- In a robot's foot, five wires rise into a turning joint. They are gripped by a rubber stopper just below it, and this part holds the stopper.
- Stopper: for a 24 mm hole in a sheet of about 1.5 mm; its head is 26 mm across.
- Above: the joint's flange, square to the wires. It has two M3 threads on a 48 mm circle centred on them, each with a 9 mm spacer beneath and 6.5 mm of thread. The screws are M3 × 16.
- Around: the foot's bore, 92 mm.
- The wires twist by up to a turn each way and tug at the stopper; allow 20 N along the axis.
- Dry, closed space. 500 a year.

Everything here lies in one plane, so a laser-cut blank does the job without a bend or a tool. The 1.5 mm 5052 sheet suits the stopper, and leaves the M3 × 16 screws 16 − 1.5 − 9 = 5.5 mm in the flange.

A ring of 32 mm outside surrounds the 24 mm hole. Its 4 mm rim supports the stopper's head, which overlaps the hole by 1 mm. Two ears, 9 mm wide, reach out to the 3.4 mm screw holes; the whole piece is 57 mm long and well clear of the foot's bore.

As a beam over the 48 mm between screws, 20 N gives 240 N mm in the middle, where two 4 mm rims remain: 240 / 3.0 mm³ = 80 MPa, under half the sheet's yield. Tumbling takes the cut edges off before rubber and wires go near them.

The part in CadQuery (millimetres):

```python
"""Large wire bridge."""

import cadquery as cq

board_bore = 24
BRIDGE = 1.5
BRIDGE_RIM = 4
BRIDGE_ARM = 9
BRIDGE_CIRCLE = 48
clearance = 3.4

piece = (
    cq.Workplane("XY")
    .circle(board_bore / 2 + BRIDGE_RIM)
    .extrude(BRIDGE)
    .union(
        cq.Workplane("XY")
        .slot2D(BRIDGE_CIRCLE + BRIDGE_ARM, BRIDGE_ARM, 90)
        .extrude(BRIDGE)
    )
    .cut(cq.Workplane("XY").circle(board_bore / 2).extrude(BRIDGE))
    .cut(
        cq.Workplane("XY")
        .pushPoints([(0, BRIDGE_CIRCLE / 2), (0, -BRIDGE_CIRCLE / 2)])
        .circle(clearance / 2)
        .extrude(BRIDGE)
    )
)

result = piece
```
